A motor's rotor needs a place for balancing weight at each end of its magnets, and a firm bed for the ends of the bandage that is wound over them. The piece sits on a steel shaft seat of 34.05 mm, against either end of a steel core 71 mm in diameter, where a shaft shoulder leaves 5 mm at the front; the magnets lie on that core up to 78 mm, and the bandage starts at that diameter. It must stay tight at 6000 rpm and 145 °C, and must not draw the magnets' field across their ends. Two go into each motor, 10,000 a year.

Steel beside the magnets would short their field, so the ring is aluminium, turned from tube. Aluminium grows more than the shaft, and this sets the fit: from 20 to 145 °C the bore gains 34 × 11.5e-6 × 125 = 0.05 mm on its seat. A bore of 33.96 mm is 0.09 mm tight when cold, so 0.04 mm is left when hot. The H6 tolerance takes at most 0.016 mm of that. Heated to 200 °C, the ring opens by 0.14 mm and slips on.

The outside is 78 mm, level with the magnets, so the bandage runs on over the ring without a step. The edges are chamfered by 0.5 mm.

Twelve 4 mm holes on a 66 mm circle hold balancing putty. They lie wholly in front of the 71 mm core, which closes them at the back, so each is a small cup of 63 mm³.

The model, in CadQuery:

```python
"""Balancing ring. Putty in its holes balances the rotor in two planes."""

import cadquery as cq

LEAD_IN = 0.5
PRESS = 0.05  # interference of press fits
CORE_SEAT_D = 34
MAGNET_D = 78
BALANCE_T, BALANCE_HOLES, BALANCE_HOLE_D, BALANCE_CIRCLE = 5, 12, 4, 66
BALANCE_SHRINK = 0.09  # the aluminium rings are shrunk on at 200 C, and stay tight in the hot rotor
BALANCE_BORE = CORE_SEAT_D + PRESS - BALANCE_SHRINK


def tube(bore, outside, length, edge=0):
    ring = cq.Workplane("XY").circle(outside / 2).circle(bore / 2).extrude(length)
    if edge:
        ring = ring.faces("<Z or >Z").edges().chamfer(edge)
    return ring


result = (
    tube(BALANCE_BORE, MAGNET_D, BALANCE_T, LEAD_IN)
    .cut(
        cq.Workplane("XY")
        .polarArray(BALANCE_CIRCLE / 2, 0, 360, BALANCE_HOLES)
        .circle(BALANCE_HOLE_D / 2)
        .extrude(BALANCE_T)
    )
)
```
